This long shaft keeps a gear hobbing machine's table in step with its cutter. From the change gear's outer face as zero, it carries that gear (25 mm bore, 8 mm keyway, 0 to 20 mm; exchanged often), bearings of 30 mm bore at 80 to 96 and 1,000 to 1,016 mm, and a keyed worm of 30 mm bore at 508 to 558 mm. Beyond, it drives a sliding hub with a 6 x 23 x 28 spline, 70 mm long, whose near end travels from 1,190 to 1,490 mm; with the hub nearest, a blind hole ends at 1,532 mm. The shaft enters from the change gear's end, through the waiting worm. A cut of 6 kN on a 40 degree helix at 150 mm radius puts 580 N m on the table; after a 72:1 worm and friction, that is about 15 N m here, at 420 rpm. Oil is pumped; 120 a year.

Strength is easy here; reach, assembly and twist shape the shaft. It is turned from 42CrMo4, 1,548 mm long, with its fits ground.

The thickest part, 35 mm, lies between first bearing and worm and gives both a shoulder. Beyond the worm's seat no step is thicker than that seat, so the shaft can be pushed through the worm. A circlip beside the far bearing stops it the other way.

The end stands at 1,526 mm, 6 mm short of the blind hole's floor. With the hub farthest out, 35 mm of spline still engages. There 15 N m presses the flanks with only 1,180 / (6 x 35 x 2.4) = 2.3 MPa, so the hub slides freely.

Summed over its diameters, the shaft twists 15,000 / 80,000 x 0.027 = 0.005 rad. Divided by 72, that is 0.01 mm at 150 mm radius.

The change gear has a slip fit of 24.98 mm, a key and an M16 thread, so one nut frees it.

The model, in build123d:

```python
"""Index shaft. The solid stands on z with its threaded end at 0, so the change gear's outer face lies at z = 22. The figures in INDEX_SHAFT run along the machine's x, where that face lies at 54."""

from typing import NamedTuple
from build123d import *

X, Y, Z = Vector(1, 0, 0), Vector(0, 1, 0), Vector(0, 0, 1)
PRESS = 0.03
K6 = 0.012
SLIP = 0.02
SPLINE_PLAY = (0.04, 0.2, 0.06)
COLUMN_BASE = (370, 350, 40)
COLUMN_LEFT = COLUMN_BASE[0] - COLUMN_BASE[2]
SLIDE_X = (1060, 1085)
SEAL_NUT_L = 12
ARBOR_D = 27
WHEEL_SEAT_D = 220


class Gear(NamedTuple):
    module: float
    teeth: int
    width: float
    bore: float
    hub: float = 0


TAKE_OFF_WHEEL = Gear(2.5, 25, 20, 25)
INDEX_WHEEL = Gear(5, 72, 40, WHEEL_SEAT_D)
WORM_D = 50
INDEX_WORM_D = 60
INDEX_SPLINE = (23, 28, 6)


def worm_apart(wheel, worm_d=WORM_D):
    return (wheel.module * wheel.teeth + worm_d) / 2


INDEX = Vector(0, -worm_apart(INDEX_WHEEL, INDEX_WORM_D), 700)
TAKE_OFF = Vector(587, 0, INDEX.Z + worm_apart(TAKE_OFF_WHEEL))
GEARBOX_X = (125, COLUMN_LEFT)
GEARBOX_SEAT = GEARBOX_X[0] + 25
INDEX_X = (76, 54)
CIRCLIPS = {25: (23.9, 1.3, 1.2, 31), 30: (28.6, 1.6, 1.5, 37), 45: (42.5, 1.85, 1.75, 53), 50: (47, 2.15, 2, 59)}
CUT = Mode.SUBTRACT


def frame(at, way, key=None):
    """A place whose z runs along way and whose x, where keyways lie, points along key."""
    way = Vector(way)
    return Plane(Vector(at), key or (Y if abs(way.X) > 0.9 else X - way * way.X), way).location


def outline(points, plane=Plane.XY):
    """A flat face through corners (u, v) or (u, v, radius)."""
    face = Face(Wire.make_polygon([p[:2] for p in points]))
    for p in points:
        if len(p) == 3:
            face = face.fillet_2d(p[2], [face.vertices().sort_by_distance((*p[:2], 0))[0]])
    return face.transform_shape(plane.reverse_transform)


def circlip_groove(d, face, side):
    """For a circlip on that side of a hub's face."""
    root, width, _, outside = CIRCLIPS[d]
    turned(steps(min(face, face + side * width), (max(face, face + side * width), outside), bore=root), mode=CUT)


def turned(profile, at=Location(), mode=Mode.ADD):
    """A profile of (radius, z) corners revolved about z."""
    add(Solid.revolve(outline(profile, Plane.XZ), 360, Axis.Z).moved(at), mode=mode)


def steps(start, *rows, bore=0, edge=0.0):
    """The profile of a stepped shaft; each row is (where the step ends, its diameter). edge chamfers both ends."""
    side, z = [], start
    for end, d in rows:
        side += [(d / 2, z), (d / 2, end)]
        z = end
    if edge:
        (r0, _), (r1, _) = side[0], side[-1]
        side = [(r0 - edge, start), (r0, start + edge), *side[1:-1], (r1, z - edge), (r1 - edge, z)]
    return [(bore / 2, start), *side, (bore / 2, z)]


KEYS = {17: (5, 5, 3, 2.3), 22: (6, 6, 3.5, 2.8), 30: (8, 7, 4, 3.3), 38: (10, 8, 5, 3.3), 44: (12, 8, 5, 3.3), 50: (14, 9, 5.5, 3.8), 58: (16, 10, 6, 4.3)}


def key_size(d):
    if d == ARBOR_D:
        return 7, 7, 5, 2.8      # DIN 138, for cutters
    return KEYS[min(k for k in KEYS if round(d) <= k)]


def key_seat(d, middle, length):
    width, _, depth, _ = key_size(d)
    extrude(key_face(width, length, d / 2 - depth, middle), depth + 1, X, mode=CUT)


def key_face(width, length, x=0.0, z=0.0):
    with BuildSketch(Plane.YZ.offset(x)) as sketch:
        with Locations((0, z)):
            SlotOverall(length, width, rotation=90)
    return sketch.sketch


def spline_face(minor, major, width, z=0.0):
    """Six straight-sided splines to ISO 14."""
    with BuildSketch(Plane.XY.offset(z)) as sketch:
        with PolarLocations(0, 3):
            Rectangle(major + 2, width)
        Circle(major / 2, mode=Mode.INTERSECT)
        Circle(minor / 2)
    return sketch.sketch


def splined_shaft(spline, z0, z1):
    extrude(spline_face(*(size - play for size, play in zip(spline, SPLINE_PLAY)), z0), z1 - z0, Z)


class Shaft(NamedTuple):
    """A stepped shaft on the axis through at; start, rows (end, diameter), keys (diameter, middle, length) and clips (diameter, face, side) are measured along way."""
    at: Vector
    way: Vector
    start: float
    rows: list
    keys: tuple = ()
    spline: tuple = ()
    clips: tuple = ()

    def point(self, along):
        return self.at + self.way * (along - self.at.dot(self.way))

    def place(self, along, key):
        return frame(self.point(along), self.way, key)

    def turn(self):
        turned(steps(0, *((end - self.start, d) for end, d in self.rows), edge=1))
        if self.spline:
            size, z0, z1 = self.spline
            splined_shaft(size, z0 - self.start, z1 - self.start)
        for d, middle, length in self.keys:
            key_seat(d, middle - self.start, length)
        for d, face, side in self.clips:
            circlip_groove(d, face - self.start, side)


def gear_end(x):
    """The left end of a shaft that takes a change gear at x: M16 thread, keyed seat, journal in the gearbox wall."""
    return [(x + 1, 16), (x + 20, 25 - SLIP), (GEARBOX_SEAT, 30 + K6)]


NOSE_X = SLIDE_X[1] - 3
NOSE_SEAT = NOSE_X - SEAL_NUT_L
INDEX_END_X = 1580
INDEX_SHAFT = Shaft(INDEX, X, INDEX_X[1] - 22, [*gear_end(INDEX_X[1]), (TAKE_OFF.X - 25, 35), (TAKE_OFF.X + 25, 30 + PRESS), (NOSE_SEAT - 22, 29.5), (1090, 30 + K6), (INDEX_END_X, 22.5)],
                    [(25, INDEX_X[1] + 10.5, 16), (30, TAKE_OFF.X, 40)], (INDEX_SPLINE, 1090, INDEX_END_X - 1), [(30, NOSE_SEAT - 16, -1)])
shaft = INDEX_SHAFT

with BuildPart() as part:
    shaft.turn()

result = part.part
```
